Twenty times a year a desktop robot arm needs the right half of its box, which covers the battery and carries switch and charger socket. The whole box is 220 x 224 mm with 32 mm corners; from its centre at table height this half runs from x 4 to 110, with its deck's top at z 46. It is lowered onto the left half, whose upper lugs, 13 mm wide, offer cups 1.5 mm deep with floors at z 37 at (14, ±36), the front one round, 9.2 mm across, and the rear one a slot 10 mm long and 9.2 mm wide, along the seam, and the lower ones flat tops at z 16 at (14, ±105.5); M3 screws come up through all four. The floor's top is at z 12, with M3 screws at (74, ±105.5) and (103.5, ±62). The battery's top is at z 42 and foam 1.5 mm thick must press on it. In the rear wall, at z 25, sit a snap-in switch needing 19.4 x 13 mm at x 35 and an M8 socket at x 57. It is used in dry rooms.

This half closes the box from above, so all its screws go up into posts that point down. It is printed in PLA with the deck on the bed, and only the switch opening needs support.

- Eight posts, 9 mm across, hold M3 inserts with 2.5 mm of wall round them. Two end at z 37 and drop into the cups, two stand on the lower lugs, and four meet the floor.
- The deck is 3 mm thick, so its underside is at z 43. That leaves 1 mm over the battery, and the 1.5 mm foam is pressed by a third.
- A flange 3.5 mm thick stiffens the seam. It is notched round the lugs with 0.3 mm of play, so that it doesn't compete with the posts in placing the half.
- The walls are 2.4 mm, and the socket's hole is 8.3 mm for its M8 thread.

A slot of 108 x 3 mm goes through the deck near the right edge.

The model, in FreeCAD:

```python
"""Shell right."""

import FreeCAD as App
import Part
from FreeCAD import Vector

BOX_L, BOX_W, BOX_R = 220, 224, 32
DECK_Z, DECK_T, WALL = 46, 3, 2.4
FLOOR_Z, FLOOR_T = 8, 4
SEAM_X, SEAM_GAP = 4, 0.4
SKIRT_Z, SKIRT_X = 4, (-66, 78)
SLOT_X, SLOT_L, SLOT_W = 92, 108, 3
FLANGE_T, FLANGE_H, FLANGE_LEG = 3.5, 12, 8  # seam flanges
LUG_X, LUG_Y, LUG_Z, LUG_W, LUG_RIM, LUG_GRIP = 14, 36, 29, 13, 1.5, 8  # the left half's lugs under the right half's posts
POST_D, POST_Y, SIDE_POST = 9, 105.5, (103.5, 62)
RIGHT_POSTS = [(x, s * y) for x, y in ((74, POST_Y), SIDE_POST) for s in (-1, 1)]
SWITCH_X, JACK_X, PANEL_Z = 35, 57, 25  # rear wall
SWITCH_OPENING = (19.4, 13)  # the rocker switch's cut-out 19.2 x 13, which is 0.2 longer in a wall over 1.5 thick
PLAY = 0.3
INSERT_D = 4
INSERT_HOLE = 5.2
UNDER_DECK = DECK_Z - DECK_T
FLOOR_TOP = FLOOR_Z + FLOOR_T
HIGH_LUGS, LOW_LUGS = [[(LUG_X, s * y) for s in (-1, 1)] for y in (LUG_Y, POST_Y)]

X_AXIS, Y_AXIS, Z_AXIS = Vector(1, 0, 0), Vector(0, 1, 0), Vector(0, 0, 1)


def rounded(box, axis, radius):
    """A box with its edges along the axis rounded."""
    edges = [e for e in box.Edges if abs(e.tangentAt(e.FirstParameter).dot(axis)) > 0.99]
    return box.makeFillet(radius, edges)


def insert_hole():
    """For a heat-set insert, from z = 0 downward."""
    bore = Part.makeCylinder(INSERT_D / 2, INSERT_HOLE - 0.3, Vector(0, 0, -INSERT_HOLE))
    mouth = Part.makeCone(INSERT_D / 2, INSERT_D / 2 + 0.3, 0.3, Vector(0, 0, -0.3))
    return bore.fuse(mouth)


def box_block(top, inset=0.0):
    """The box's plan, from the walls' lower edge up to top."""
    length, width = BOX_L - 2 * inset, BOX_W - 2 * inset
    block = Part.makeBox(length, width, top - FLOOR_Z, Vector(-length / 2, -width / 2, FLOOR_Z))
    return rounded(block, Z_AXIS, BOX_R - inset)


def lengthwise(half):
    """A half of the box, given a quarter turn about z so that its long side lies along x: the brief's x points along y here, and its y along -x. The deck is still on top; turn it over to print."""
    return half.rotated(Vector(0, 0, 0), Z_AXIS, 90)


def shell(*posts):
    """Deck and walls on one side of the seam, with its flange, and posts from the deck down to their heights: (places, z)."""
    half = box_block(DECK_Z).cut(box_block(UNDER_DECK, WALL))
    skirts = [
        Part.makeBox(SKIRT_X[1] - SKIRT_X[0], WALL, FLOOR_Z - SKIRT_Z, Vector(SKIRT_X[0], y, SKIRT_Z))
        for y in (-BOX_W / 2, BOX_W / 2 - WALL)
    ]
    half = half.multiFuse(skirts).removeSplitter()
    half = half.common(Part.makeBox(BOX_L, 2 * BOX_W, 2 * DECK_Z, Vector(SEAM_X + SEAM_GAP / 2, -BOX_W, 0)))
    deck = max(half.Faces, key=lambda f: f.CenterOfMass.z)
    half = half.makeChamfer(0.3, deck.Edges)

    width = BOX_W - 2 * WALL
    flange = Part.makeBox(FLANGE_T, width, UNDER_DECK - FLOOR_TOP, Vector(SEAM_X, -width / 2, FLOOR_TOP))
    opening_w = width - 2 * FLANGE_LEG
    opening_h = UNDER_DECK - FLANGE_H - FLOOR_TOP
    opening = Part.makeBox(FLANGE_T, opening_w, 2 * opening_h, Vector(SEAM_X, -opening_w / 2, FLOOR_TOP - opening_h))
    flange = flange.cut(rounded(opening, X_AXIS, 5))

    cylinders, holes = [], []
    for places, z in posts:
        for x, y in places:
            cylinders.append(Part.makeCylinder(POST_D / 2, UNDER_DECK - z, Vector(x, y, z)))
            holes.append(insert_hole().rotated(Vector(0, 0, 0), X_AXIS, 180).translated(Vector(x, y, z)))
    half = half.multiFuse([flange] + cylinders).removeSplitter()
    return half.cut(holes)


low = FLOOR_Z + LUG_GRIP
right = shell((RIGHT_POSTS, FLOOR_TOP), (HIGH_LUGS, LUG_Z + LUG_GRIP), (LOW_LUGS, low))

# notches in the flange for the left half's lugs
notch_w = LUG_W + 2 * PLAY
cuts = [
    Part.makeBox(FLANGE_T, notch_w, LUG_GRIP + LUG_RIM + PLAY, Vector(SEAM_X, y - notch_w / 2, LUG_Z))
    for x, y in HIGH_LUGS
]
inner_w = BOX_W - 2 * WALL
cuts.append(Part.makeBox(FLANGE_T, inner_w, low + PLAY - FLOOR_TOP, Vector(SEAM_X, -inner_w / 2, FLOOR_TOP)))

slot = Part.makeBox(SLOT_W, SLOT_L, DECK_T, Vector(SLOT_X - SLOT_W / 2, -SLOT_L / 2, UNDER_DECK))
cuts.append(rounded(slot, Z_AXIS, 1))

# the rocker switch's cut-out
cuts.append(Part.makeBox(
    SWITCH_OPENING[0], WALL, SWITCH_OPENING[1],
    Vector(SWITCH_X - SWITCH_OPENING[0] / 2, BOX_W / 2 - WALL, PANEL_Z - SWITCH_OPENING[1] / 2),
))
# the charger's socket, M8
cuts.append(Part.makeCylinder(4.15, WALL, Vector(JACK_X, BOX_W / 2 - WALL, PANEL_Z), Y_AXIS))

right = right.cut(cuts).removeSplitter()

result = lengthwise(right)
Part.show(result)
```
